Please design the support under the steel quadrant that guides a reel's drag lever. Datum: the quadrant's underside and the spool's axis; angles from the rod's tip.

- Quadrant: radius 39.5 to 47.8 mm, from 13 to 167 degrees. At each end a lobe reaches radius 52 mm, over the first 17 degrees.
- Handle plate below: flat at -4.5 mm out to radius 37.9 mm, then falling away in a 15 mm round.
- Screws into that plate: M3 at radius 43.5 mm, at 20 and 160 degrees; M2.5 at radius 42.8 mm, at 64 degrees.
- Lever: its head, 17.5 mm wide, swings from 40 to 140 degrees and passes under the quadrant outside radius 46.3 mm. It can push a lobe with 70 N.

It sits in sun and salt water, in plain view. Quantity: 1,500 a year.

The underside has to follow a rounded plate, which would be slow to mill 1,500 times and costs nothing extra in a mould. Black acetal takes up hardly any water and doesn't corrode between the two metals.

The outer edge stays at radius 46 mm, 0.3 mm inside the lever's head. Only below the lobes, where the head never comes, does it widen to 48.7 mm and give them a broad foot.

The two ends, from 13 to 56 degrees and their mirror image, stand on the plate and hold the M3 screws in solid material. Beyond the screws they are cored from below, which leaves walls of about 2 mm and a 2.2 mm roof, so most of this length cools evenly. The solid lengths round the M3 screws, and the foot's last 4 degrees beside the core, where the outer wall is about 4.5 mm thick, cool last and may sink slightly; the mould needs a gate at each foot, to keep them packed while they set. Between the ends runs a strip 2.2 mm thick. The M2.5 screw falls in that strip, so a tapered boss, up to 5.8 mm across, goes down to the plate there; without it the screw would bend the strip. The ends' side walls have 1 degree of draft.

The part in OpenSCAD (millimetres):

```openscad
// Quadrant spacer.

$fn = 96;
RING_FN = 360;  // for the large radii
eps = 0.01;

CLEAR_2_5 = 2.9;
CLEAR_3 = 3.4;
FRAME_END_D = 108;
DOME_H = 22;
DOME_D = 102;
DOME_R = 15;
STRIKE = 18;
SPACER_H = 4.5;
SPACER_T = 2.2;
SPACER_R = 46;
SPACER_FOOT_R = 48.7;
SPACER_FOOT_H = 8.7;
SPACER_SPAN = 56;
QUADRANT_IN = 39.5;
QUADRANT_END = 13;
LOBE_END = 30.2;
QUADRANT_SCREW_R = 43.5;
QUADRANT_SCREWS = [20, 160];
STOP_R = 42.8;
STOP_SCREW = 82;
STOP_BOSS_D = 5.8;
DRAFT = 1;
FOOT_CORNER_R = 3;

function polar(r, angle) = [r * cos(angle), r * sin(angle)];

QUADRANT_HOLES = [for (a = QUADRANT_SCREWS) polar(QUADRANT_SCREW_R, a)];
STOP_HOLE = polar(STOP_R, STOP_SCREW - STRIKE);

module sector(r0, r1, a0, a1) {
    steps = ceil((a1 - a0) * RING_FN / 360);
    angles = [for (i = [0:steps]) a0 + (a1 - a0) * i / steps];
    polygon(concat(
        [for (a = angles) polar(r1, a)],
        [for (i = [steps:-1:0]) polar(r0, angles[i])]
    ));
}

// A ring sector down to the foot's end, true to size at z = 0; it narrows downwards if draft > 0.
module drafted_sector(r0, r1, a0, a1, draft, top = 0, depth = SPACER_FOOT_H) {
    slope = tan(draft);
    lean_top = -top * slope;
    lean_end = depth * slope;
    size = 2 * SPACER_FOOT_R;
    intersection() {
        rotate_extrude($fn = RING_FN)
            polygon([
                [r0 + lean_top, top],
                [r1 - lean_top, top],
                [r1 - lean_end, -depth],
                [r0 + lean_end, -depth]
            ]);
        // Each block has one leaning face, which becomes an end wall
        rotate([0, 0, a0])
            rotate([draft, 0, 0])
                translate([0, 0, -size / 2])
                    cube(size);
        rotate([0, 0, a1])
            rotate([-draft, 0, 0])
                translate([0, -size, -size / 2])
                    cube(size);
    }
}

// Round a drafted corner to a cone, from angle start over span.
module round_corner(radius, centre, start, span) {
    p0 = polar(2 * radius, start);
    p1 = polar(2 * radius, start + span);
    slope = tan(DRAFT);
    difference() {
        children();
        translate([centre[0], centre[1], -SPACER_FOOT_H])
            difference() {
                translate([0, 0, -eps])
                    linear_extrude(SPACER_FOOT_H + 2 * eps)
                        polygon([[0, 0], p0, p0 + p1, p1]);
                translate([0, 0, -2 * eps])
                    cylinder(
                        h = SPACER_FOOT_H + 4 * eps,
                        r1 = radius - (SPACER_FOOT_H + 2 * eps) * slope,
                        r2 = radius + 2 * eps * slope
                    );
            }
    }
}

module handle_dome() {
    run = (FRAME_END_D - DOME_D) / 2;
    lean = atan(run / DOME_H);
    arc_y = DOME_H - DOME_R;
    arc_x = FRAME_END_D / 2 - arc_y * run / DOME_H - DOME_R / cos(lean);
    steps = 48;
    rotate_extrude($fn = RING_FN)
        polygon(concat(
            [[0, 0], [FRAME_END_D / 2, 0]],
            [for (i = [0:steps])
                [arc_x, arc_y] + polar(DOME_R, lean + (90 - lean) * i / steps)],
            [[0, DOME_H]]
        ));
}

inner_r = QUADRANT_IN + FOOT_CORNER_R;
outer_r = SPACER_FOOT_R - FOOT_CORNER_R;
inner_turn = asin(FOOT_CORNER_R / inner_r);
outer_turn = asin(FOOT_CORNER_R / outer_r);

module leg() {
    difference() {
        // Round the foot's inner and outer corners
        round_corner(
            FOOT_CORNER_R,
            polar(outer_r, QUADRANT_END + outer_turn),
            QUADRANT_END - 90,
            90 + outer_turn
        )
        round_corner(
            FOOT_CORNER_R,
            polar(inner_r, QUADRANT_END + inner_turn),
            QUADRANT_END + inner_turn + 180,
            90 - inner_turn
        )
        // The arm runs the whole way; the foot widens its first 16 degrees, over the full height
        union() {
            drafted_sector(QUADRANT_IN, SPACER_R, QUADRANT_END, SPACER_SPAN, DRAFT);
            drafted_sector(QUADRANT_IN + 3, SPACER_FOOT_R, QUADRANT_END, LOBE_END - 1, DRAFT);
        }

        // The pocket is widest at its open lower end
        drafted_sector(
            QUADRANT_IN + 2, SPACER_R - 2, QUADRANT_SCREWS[0] + 5, SPACER_SPAN - 3, -DRAFT,
            top = -SPACER_T, depth = SPACER_FOOT_H + eps
        );
    }
}

module bridge() {
    translate([0, 0, -SPACER_T])
        linear_extrude(SPACER_T)
            sector(QUADRANT_IN + 0.2, SPACER_R - 0.2, SPACER_SPAN - 1, 181 - SPACER_SPAN);
}

module stop_boss() {
    translate([STOP_HOLE[0], STOP_HOLE[1], -SPACER_FOOT_H])
        cylinder(h = SPACER_FOOT_H, r1 = STOP_BOSS_D / 2 - 0.15, r2 = STOP_BOSS_D / 2);
}

module screw_hole(position, d) {
    translate([position[0], position[1], -SPACER_FOOT_H - eps])
        cylinder(h = SPACER_FOOT_H + 2 * eps, d = d);
}

difference() {
    union() {
        leg();
        mirror([1, 0, 0]) leg();
        bridge();
        stop_boss();
    }
    translate([0, 0, -DOME_H - SPACER_H]) handle_dome();
    for (p = QUADRANT_HOLES) screw_hole(p, CLEAR_3);
    screw_hole(STOP_HOLE, CLEAR_2_5);
}
```
